A child wakes a toy robot or sends it to sleep with a large button in the middle of its chest, which should be easy to find. The chest has a round hole of 26.25 mm, widening slightly outward, with a flat face behind it; the chest's outer skin lies about 4.5 mm in front of that face, and 6.2 mm behind it stands the 3.5 mm plunger of a switch on the hole's axis, which travels 0.3 mm and returns the button by its own spring. The button must not fall out to the front, nor hold the switch down through any sum of tolerances; 100,000 a year.

Nothing may hold the switch down, so the button rests on the plunger and not on the chest. Its flange, 28.8 mm across and 1.2 mm thick, lies 0.3 mm behind the chest's face. That gap absorbs the tolerances, and the same flange keeps the button from coming out.

The body is 26 mm across, with 0.25 mm of play in the hole. The dome rises 10.3 mm over the flange, so it stands about 5.5 mm out of the chest and a finger finds it.

It is moulded in blue ABS, right through, so wear doesn't show as it would on paint. The dome is hollow with a wall of about 1.4 mm, which avoids sink marks on the visible face, except in the middle. A stem in the middle, 2.8 mm at its tip, reaches back 5.9 mm behind the flange's face to the plunger. It draws with the core, so two mould plates are enough. But the stem's root is 3.1 mm thick, over twice the wall, and as drawn it will leave a sink mark in the middle of the dome. Before the mould is made, the stem must get a 1.5 mm hole, 14.8 mm deep from its tip, which leaves a wall of 0.8 mm at the root. A ring and four spokes are sunk 0.4 mm into the dome.

The part in FreeCAD (millimetres):

```python
"""Standby button. A ring and four spokes are sunk in its dome."""

import math
import FreeCAD as App
import Part
from FreeCAD import Vector

Z = Vector(0, 0, 1)


def tan(degrees):
    return math.tan(math.radians(degrees))


def outline(corners):
    """A closed outline in the XZ plane through corners (r, h, radius)."""
    flat = [Vector(r, 0, h) for r, h, _ in corners]
    arcs = []
    for k, (corner, (_, _, r)) in enumerate(zip(flat, corners)):
        before = (corner - flat[k - 1]).normalize()
        after = (flat[(k + 1) % len(flat)] - corner).normalize()
        turn = before.getAngle(after)
        inward = (after - before).normalize()
        leg = r * math.tan(turn / 2)
        bulge = inward * (r / math.cos(turn / 2) - r)
        arcs.append((corner - before * leg, corner + bulge, corner + after * leg))
    edges = []
    for arc, following, (_, _, r) in zip(arcs, arcs[1:] + arcs[:1], corners):
        if r:
            edges.append(Part.Arc(*arc).toShape())
        edges.append(Part.LineSegment(arc[2], following[0]).toShape())
    return Part.Wire(edges)


def turned(profile):
    """A revolve of corners (r, h, radius) about the z axis."""
    return Part.Face(outline(profile)).revolve(Vector(0, 0, 0), Z, 360)


def rect(u0, u1, v0, v1, h):
    return Part.makePolygon([Vector(u0, v0, h), Vector(u1, v0, h), Vector(u1, v1, h),
                             Vector(u0, v1, h), Vector(u0, v0, h)])


STANDBY = ((0, 275), 26, 38.2, 48.5)
BUTTON_BOARD_AT = (-10, 26.4, 283)
BUTTON_FLANGE = 1.2
TACT_HIGH = 4.3
BOARD_THICK = 1.6


def button_dome(size, lower=0.0):
    _, d, seat, top = size
    r, high = d / 2, top - seat - lower
    return turned([(0, -BUTTON_FLANGE, 0), (r + 1.4, -BUTTON_FLANGE, 0), (r + 1.4, 0, 0), (r, 0, 0),
                   (r - 0.1, high - 0.3 * r, 0.25 * r), (0.5 * r, high - 0.1, 0.9 * r), (0, high, 0)])


def button(size):
    """A dome with a flange, and a stem that presses its switch. The flange's face lies on z = 0."""
    _, d, seat, top = size
    r, high, stem = d / 2, top - seat, BUTTON_BOARD_AT[1] + BOARD_THICK + TACT_HIGH - seat
    hollow = turned([(0, -2, 0), (r - 1.4, -2, 0), (r - 1.5, high - 0.3 * r - 0.9, 0.15 * r),
                     (0.47 * r, high - 1.5, 0.7 * r), (0, high - 1.4, 0)])
    length = high - 1 - stem
    post = Part.makeCone(2.8 / 2, 2.8 / 2 + length * tan(0.6), length, Vector(0, 0, stem))
    return button_dome(size).cut(hollow).fuse(post)


# The seams of the button and the ring lie within the first spoke, so they split no face
angles = (55, 125, 235, 305)
body = button(STANDBY).rotated(Vector(0, 0, 0), Z, angles[0])

ring = Part.makeCylinder(7.8, 10, Vector(0, 0, 5)).cut(Part.makeCylinder(6.6, 10, Vector(0, 0, 5)))
ring = ring.rotated(Vector(0, 0, 0), Z, angles[0])

wider = 10 * tan(0.6)
spoke = Part.makeLoft([rect(7.2, 11.4, -0.6, 0.6, 5),
                       rect(7.2 - wider, 11.4 + wider, -0.6 - wider, 0.6 + wider, 15)], True, True)
spokes = [spoke.rotated(Vector(0, 0, 0), Z, a) for a in angles]

result = body.cut(ring.multiFuse(spokes).cut(button_dome(STANDBY, 0.4)))
Part.show(result)
```
